Four splayed legs carry a spraying drone, and each needs a fitting that joins it to the frame; that makes 480 a year. The datum is where the leg's axis, leaning 17° from upright, meets the underside of a level 3 mm deck. The deck has a 6.1 mm upright hole there. A bush fixed under the floor plate, bored 25.1 mm along the leg's axis and 8 mm high, is centred 70.5 mm below the deck. The leg is a 20 mm tube whose top lies 112 mm down the axis, with 4.5 mm cross holes fore and aft at 149 mm. In a hard landing 471 N pushes straight up at the foot, 623 mm below the deck and 190 mm outboard. Rain and spray reach the lower end.

At the bush the landing gives 471 N x 169 mm = 80 N m. Bush and deck, 70.5 mm apart, hold it with 1.1 kN each, pushing the plates edgewise, where they are stiff.

The bush sets the outside at 25 mm. Turned from 7075-T6, the fitting is bored 20.1 mm for the leg and 18 mm above it, a step that stops the leg's end. Where the leg ends, the 25/20.1 mm section alone carries 74 N m, and sees 74,000 / 890 = 83 MPa. The mouth overlaps the leg by 50 mm, and a 4.5 mm hole takes a bolt. The bolt runs fore and aft, so its holes lie where sideways bending strains the wall least.

The top is left solid for 22 mm and faced at 17°, so it stands flat against the deck. An M6 thread, 11 mm deep and square to that face, takes an upright screw.

Bare 7075 pits in rain and spray, most of all in the gap round the leg, so the fitting is anodised, 15 µm thick, after machining. About half of the coat grows outward, which takes 0.015 mm of the 0.1 mm of play at leg and bush and leaves 0.085 mm. The M6 thread, at the dry end, is plugged meanwhile, since the coat could make the screw bind.

The part in CadQuery (millimetres):

```python
"""Leg socket, anodised 0.015 mm thick after machining, with its thread plugged; sizes are those before the coat. The origin is the middle of its mouth, 162.5 mm down the leg's axis from the datum under the deck; z points up that axis, y outboard."""

import math
import cadquery as cq


def cos(angle):
    return math.cos(math.radians(angle))


SKID_Z = 15
SPLAY = 17
CLEAR = {3: 3.4, 4: 4.5, 5: 5.5, 6: 6.1}
PITCH = {3: 0.5, 4: 0.7, 5: 0.8, 6: 1}
DECK_Z = 638
LEG_D = 20
LEG_TOP_T = 539
LEG_SOCKET_T, LEG_SOCKET_D, LEG_BOLT_T = 489, 25, (26, 502)
LEG_SEAT_T, LEG_SOCKET_BORE, LEG_CAP, LEG_TAP, LEG_DRILL = (DECK_Z - SKID_Z) / cos(SPLAY), 18, 22, 11, 14
LEG_SOCKET = [(d, t - LEG_SOCKET_T) for d, t in [
    (LEG_D + 0.1, LEG_SOCKET_T), (LEG_SOCKET_D, LEG_SOCKET_T), (LEG_SOCKET_D, LEG_SEAT_T + 5), (0, LEG_SEAT_T + 5), (0, LEG_SEAT_T - LEG_CAP),
    (LEG_SOCKET_BORE, LEG_SEAT_T - LEG_CAP), (LEG_SOCKET_BORE, LEG_TOP_T), (LEG_D + 0.1, LEG_TOP_T)]]


def turned(profile):
    """A turned profile of (diameter, z)."""
    return cq.Workplane("XZ").polyline([(d / 2, z) for d, z in profile]).close().revolve(360, (0, 0, 0), (0, 1, 0))


def tapped(d, thread, drilled):
    """A blind tapped hole, down from z = 0."""
    core = d - PITCH[d]
    return turned([(0, 0), (d, 0), (d, -thread), (core, -thread), (core, -drilled), (0, -drilled - 0.3 * core)])


def on_seat(tool):
    return tool.rotate((0, 0, 0), (1, 0, 0), -SPLAY).translate((0, 0, LEG_SEAT_T - LEG_SOCKET_T))


above_seat = cq.Workplane("XY").rect(2 * LEG_SOCKET_D, 2 * LEG_SOCKET_D).extrude(LEG_SOCKET_D)
bolt_hole = (
    cq.Workplane("YZ", origin=(0, 0, LEG_BOLT_T[1] - LEG_SOCKET_T))
    .circle(CLEAR[4] / 2)
    .extrude(LEG_SOCKET_D, both=True)
)

socket = (
    turned(LEG_SOCKET)
    .faces("<Z").edges(cq.selectors.RadiusNthSelector(0)).chamfer(0.5)
    .faces("<Z").edges(cq.selectors.RadiusNthSelector(-1)).chamfer(0.8)
    .cut(on_seat(above_seat))
    .cut(on_seat(tapped(6, LEG_TAP, LEG_DRILL)))
    .cut(bolt_hole)
)

result = socket
```
